Two shafts in a lifting unit meet at a small angle, left over from aligning their housings by hand. A pack of these parts, bolted between two hubs, carries the torque and bends once each turn.

**Requirements**
- Four bolting points on a 46 mm circle, 90° apart. Opposite points go to the same hub.
- At each point a bush with a 5.48 mm neck passes through the pack and centres it. Shoulders 7.5 mm across clamp it from both sides.
- Pack thickness 0.8 to 1 mm.
- Torque 8 N m in either direction, without play.
- Up to 1,500 rpm, and 41 million turns in its life.
- The pack stays within the hubs' 56 mm diameter.
- Open to coolant mist and dust, 5 to 40 °C, with no lubrication.
- 1,800 pieces a year.

The pack must be stiff in turning and soft in bending. Three loose 0.3 mm sheets bend with a ninth of the stiffness of one 0.9 mm plate (3 x 0.3³ against 0.9³), yet have the same section in tension.

Stainless spring steel 301 stands the mist and suits repeated bending. The outline is laser cut, which needs no press tool, and the holes are reamed to 5.5 mm for a close fit on the bushes.

The shape is a 40.5 mm square with a 25 mm bore. This leaves a strip 7.8 mm wide along each side, almost centred on the line between two holes, so it is pulled straight. Two sides pull at a time: 8,000 / (2 x 16.3) = 245 N each, or 35 MPa in the strip.

The corners have a 4 mm radius around the holes, so the 7.5 mm shoulders rest fully on metal. The 1.25 mm left outside each hole sees 245 / (2 x 1.25 x 0.9) = 109 MPa in shear. Bending life is still to be tested.

The model, in CadQuery:

```python
"""Disc."""

import math
import cadquery as cq

DISC_CIRCLE = 46
DISC_T = 0.3
DISC_BORE = 25
DISC_R = 4
DISC_HOLE = 5.5


def circle_of(d, count, start=0):
    return [(d / 2 * math.cos(a), d / 2 * math.sin(a)) for a in (math.radians(start + 360 * k / count) for k in range(count))]


DISC_SCREWS = circle_of(DISC_CIRCLE, 4, 45)
DISC_SIDE = DISC_CIRCLE / math.sqrt(2) + 2 * DISC_R

result = (
    cq.Workplane("XY")
    .rect(DISC_SIDE, DISC_SIDE)
    .extrude(DISC_T)
    .edges("|Z")
    .fillet(DISC_R)
    .cut(cq.Workplane("XY").circle(DISC_BORE / 2).extrude(DISC_T))
    .cut(cq.Workplane("XY").pushPoints(DISC_SCREWS).circle(DISC_HOLE / 2).extrude(DISC_T))
)
```
